Beside a milking stall, an operator reads a touch panel that stands out from the rear post. One piece has to carry it and hide its cable.

Datum: the centre of a 25 mm cable hole in the post's flat face.

- The panel's housing has a flat underside 305 above the datum. Its 30 mm cable hole is centred 128.5 out from the post. The underside is 1.9 mm stainless sheet, held only by a fold 289 long at the housing's back.
- Housing and panel weigh about 6 kg. Someone may pull the panel's top edge, 635 above the datum, with 300 N.
- An 8 mm cable must run inside from hole to hole, without sharp turns.
- Daily hosing with acid and alkali; nothing may collect dirt.
- One per stall, 300 a year.

A bent tube does the whole job: it is the bracket and the conduit, and has no ledges for dirt. I take 42.4 × 3.2 mm pipe in stainless 304. Its 36 mm bore surrounds the post's cable hole and leaves the 8 mm cable plenty of room.

The pull governs. At the post it makes 300 N × 635 mm = 190 N·m, and the tube's section modulus of 3.6 cm³ gives 53 N/mm², about a quarter of yield.

One bend of 90° joins the horizontal and upright legs. Its radius of 64 mm is one and a half diameters, which a tube bender makes with ordinary tooling and the cable follows easily. That leaves 64 mm straight at the post and 241 mm below the housing. Both ends are cut square, to be welded on flat faces.

The upright doesn't end at the underside. There the pull still makes 300 N × 330 mm = 99 N·m, but the fold that holds the 1.9 mm underside starts to yield at about 37 N·m and gives way at about 55 N·m. So the tube passes through the underside, runs on for 328 mm and is welded both there and under the housing's top: the pull runs along the sheets and doesn't bend them.

A slot of 25 × 60 mm in the tube's side, inside the housing, lets the cable out; its edge is deburred. It faces the housing's wider part, and the cable reaches the panel's back beside the tube, because the panel's body leaves only 6 mm in front of it. On that side the slot also hardly weakens the tube against the pull.

I ask the housing's designer to open its cable hole from 30 to 43 mm. The housing is then lowered over the arm, and welded on before the panel goes in.

The model, in CadQuery:

```python
"""Panel arm. x points out from the post and z up; the brief's datum is at (1371.5, 0, 950)."""

import cadquery as cq

TUBE = (42.4, 3.2)
REAR_POST = (127, 101.6)
NEAR_REAR = (1308, 680)
PANEL_Z = (1255, 1585)
PANEL_ARM_X, PANEL_ARM_Z = 1500, 950
GAUGE14 = 1.9  # the housing's sheet
SLOT, SLOT_Z = (25, 60), 1335  # the cable's way out, inside the housing: width and height, and its middle

START_X = NEAR_REAR[0] + REAR_POST[0] / 2
BEND = 64


def panel_arm_path():
    """Through the housing's underside, and up to its top."""
    return (
        cq.Workplane("XZ")
        .moveTo(START_X, PANEL_ARM_Z)
        .lineTo(PANEL_ARM_X - BEND, PANEL_ARM_Z)
        .tangentArcPoint((BEND, BEND))
        .lineTo(PANEL_ARM_X, PANEL_Z[1] - GAUGE14)
    )


arm = (
    cq.Workplane("YZ", origin=(START_X, 0, PANEL_ARM_Z))
    .circle(TUBE[0] / 2)
    .circle(TUBE[0] / 2 - TUBE[1])
    .sweep(panel_arm_path())
)

slot = (
    cq.Workplane("XZ")
    .center(PANEL_ARM_X, SLOT_Z)
    .slot2D(SLOT[1], SLOT[0], 90)
    .extrude(TUBE[0])  # through the wall toward -y only
)

result = arm.cut(slot)
```
